We need a loose thrust piece between the thumb nut and a swivel post on a divider, 8,000 a year.

The post is 7 mm in diameter and 8.5 mm high, standing on a flat leg. An M4 screw passes through a 4.3 mm cross hole, 4.25 mm above the leg's face. The nut has a hub 6.3 mm across and 3 mm long, with a 0.3 mm edge chamfer, then a rim 13 mm across. The rim hangs below the leg's face, and the leg's edge is 4.5 mm from the post's axis. The leg swings up to 35.6° relative to the screw, and the rim must never touch it.

Thrust is up to 45 N. The nut turns against this piece many times a day. Up to 8 mm of screw length is free for it.

Set directly against the post, the nut's rim would start 6.5 mm from the post's axis and hit the leg's edge after about 20° of swing. So this is a collar, not a flat washer. At 5.5 mm long it moves the rim out to 12 mm, which leaves more than 2 mm of clearance at 35.6°.

The 4.3 mm bore slides on the M4 screw. The outside is 7.5 mm, a radius of 3.75 mm, so it clears the leg's face by 0.5 mm. Its outer face is chamfered to a 6.3 mm flat, enough to cover the nut's chamfered hub.

Toward the post it narrows over 3.5 mm to a 5.5 mm nose, which bears on the round post above and below the cross hole. The collar is turned, drilled and parted from 11SMnPb30 free-cutting bar, then blackened.

The model, in CadQuery:

```python
"""Washer. Conical thrust collar; its nose, at z = 0, bears on the guide post."""

import cadquery as cq

GUIDE_HOLE = 4.3
WASHER_D, WASHER_NOSE, WASHER_L, WASHER_CONE = 7.5, 5.5, 5.5, 3.5
EDGE = 0.3  # half the chamfer of the rim, on the nut's side

bore, rim = GUIDE_HOLE / 2, WASHER_D / 2

washer = (
    cq.Workplane("XZ")
    .polyline(
        [
            (bore, 0),
            (WASHER_NOSE / 2, 0),
            (rim, WASHER_CONE),
            (rim, WASHER_L - 2 * EDGE),
            (rim - 2 * EDGE, WASHER_L),
            (bore, WASHER_L),
        ]
    )
    .close()
    .revolve(360, (0, 0, 0), (0, 1, 0))
)

result = washer
```
